Two sockets on the side of a robot's elbow motor take their plugs from inside a dust-tight plug cover, through a notch in its wall. The sockets end 2 mm short of the wall, and the gap round them must be closed. Distances run along the motor from the housing face on which the cover stands. The sockets are centred at 16 and 39 mm, measure 21.6 × 15.2 and 16.1 × 9.1 mm with the long side across the motor, and stand 10 mm high. The notch is 47 mm long. It is 28 mm wide at its closed end, with 4 mm corners, and widens by 3° a side toward the housing. The cover's wall lies 12 to 16 mm above the motor, highest where the notch runs into a rounded corner of the cover. Plugs must still go in and out, and grease may be about. One is needed per robot, 1,000 a year.

The gap has an odd shape and its sides belong to three pieces with their own tolerances, so I fill it with a soft block. NBR stands the grease.

The boot follows the notch but is 0.4 mm larger on every side, so the cover squeezes it and also presses it against the housing. Its sides lean by the same 3°, and it wedges home as the cover slides on. It is 17 mm high, enough to pass right through the wall.

Two openings, 0.75 mm smaller a side than the sockets, stretch over them. This grip seals and holds the boot on the motor while the cover is off. The openings go straight through, so the plugs enter from above. Some 12 mm of rubber stands between them and at least 4 mm round them.

The shape has no undercut, so a simple mould that parts at the foot presses it from a weighed charge.

CAD program (build123d, mm):

```python
"""Socket boot. It stands on the elbow motor (J3), grips both sockets, and is squeezed between the housing and the notch of the plug cover.

z = 0 is the side of the motor. y runs along the motor from the housing face, and x across it from the motor's axis.
The sockets and the notch are centred on x = 12.
"""

import math
from dataclasses import dataclass
from build123d import *

SHUT_OFF = 3  # lean of an edge along which the halves of a mould close on each other


@dataclass(frozen=True)
class Servo:
    """An AC servo motor with a standard square flange; windings, brake and encoder are plain bodies"""
    watts: int
    torque: float
    amps: float
    grams: int
    flange: int
    flange_t: int
    pilot: int
    circle: int
    screw: int
    shaft: int
    shaft_l: int
    key: int  # width of the shaft's key, DIN 6885
    lengths: tuple  # stator, brake, encoder
    sockets: tuple  # power and encoder socket, behind the flange
    socket_shift: int = 0
    sealed: bool = False  # angled round sockets, IP67, for a motor whose plugs lie in no closed room


ELBOW_SERVO = Servo(750, 2.4, 4.2, 3000, 80, 8, 70, 90, 6, 19, 35, 6, (84, 32, 26), (104, 127), 12)


@dataclass(frozen=True)
class Cycloid:
    """A cycloidal reducer whose angular-contact bearings carry the joint; its discs and cranks are left out"""
    ratio: int
    torque: int
    grams: int
    case: int
    case_l: int
    spigot: int
    spigot_l: int
    case_circle: int
    case_screw: int
    grip: int
    output: int
    output_z: int
    output_circle: int
    output_screw: int
    motor_z: int
    servo: Servo


J3_REDUCER = Cycloid(126, 245, 3800, 132, 35, 106, 20, 120, 5, 29, 94, 42, 72, 8, -62, ELBOW_SERVO)
J3_SEAT_Y = -58
NECK_LEFT = 92
BOOT_W, BOOT_L, BOOT_H, BOOT_R = 28, 47, 17, 4  # rubber boot round the J3 motor's sockets, which fills the cover's notch
BOOT_GRIP, BOOT_SQUEEZE = 0.75, 0.4  # a side, on the sockets and in the notch
J3_MOTOR_Y = J3_SEAT_Y - J3_REDUCER.motor_z


def level(z, x=0, y=0, way=1):
    """A plane that looks up (or down); its sketch axes are x and y."""
    return Plane((x, y, z), (1, 0, 0), (0, 0, way))


def oblong(u0, u1, v0, v1, radius=0):
    return [(u0, v0, radius), (u1, v0, radius), (u1, v1, radius), (u0, v1, radius)]


def outline(corners, inset=0):
    """A circle of that radius, or a polygon of (u, v, corner radius), anticlockwise; moved inward by inset."""
    if not isinstance(corners, list):
        return Wire.make_circle(corners - inset)
    bends = []
    for before, here, after in zip(corners[-1:] + corners[:-1], corners, corners[1:] + corners[:1]):
        point = Vector(here[:2])
        come, go = (point - Vector(before[:2])).normalized(), (Vector(after[:2]) - point).normalized()
        turn = math.atan2(come.cross(go).Z, come.dot(go))
        inward = Vector(0, 0, 1).cross(come + go).normalized()
        point += inward * inset / math.cos(turn / 2)
        radius = max(here[2] - math.copysign(1, turn) * inset, 0.5) if here[2] else 0
        leg = radius * math.tan(abs(turn) / 2)
        bends.append((point - come * leg, point + inward * math.copysign(radius / math.cos(turn / 2) - radius, turn), point + go * leg, radius))
    edges = []
    for (start, middle, end, radius), following in zip(bends, bends[1:] + bends[:1]):
        if radius:
            edges.append(Edge.make_three_point_arc(start, middle, end))
        if (following[0] - end).length > 1e-6:
            edges.append(Edge.make_line(end, following[0]))
    return Wire(edges)


def prism(corners, plane, height, inset=0):
    return Solid.extrude(plane * Face(outline(corners, inset)), plane.z_dir * height)


def centred(width, height, radius=0):
    return oblong(-width / 2, width / 2, -height / 2, height / 2, radius)


def boot_outline(start):
    """The notch's outline in x and y, which begins at y = start."""
    left, right, end = ELBOW_SERVO.socket_shift - BOOT_W / 2, ELBOW_SERVO.socket_shift + BOOT_W / 2, BOOT_L
    lean = BOOT_L * math.tan(math.radians(SHUT_OFF))
    return [(left - lean, start, 0), (right + lean, start, 0), (right, end, BOOT_R), (left, end, BOOT_R)]


def plugs(servo):
    """The power plug and the encoder plug: its name, and its width, thickness and depth in the socket."""
    if servo.sealed:
        return ("M23 6", 23, 23, 3), ("M12 8", 12, 12, 3)
    return ("Mega-Fit 2x3", 18.6, 13.2, 11) if servo.amps > 3 else ("Micro-Fit 2x3", 10.1, 7.1, 6), ("Micro-Fit 2x4", 13.1, 7.1, 6)


def socket_shell(wide, thick):
    return centred(wide + 3, thick + 2, 1)


with BuildPart() as boot:
    add(prism(boot_outline(0), level(0), BOOT_H, -BOOT_SQUEEZE))
    for behind, (name, wide, thick, deep) in zip(ELBOW_SERVO.sockets, plugs(ELBOW_SERVO)):
        socket = level(0, ELBOW_SERVO.socket_shift, J3_MOTOR_Y + behind - NECK_LEFT)
        add(prism(socket_shell(wide, thick), socket, BOOT_H, BOOT_GRIP), mode=Mode.SUBTRACT)

result = boot.part
```
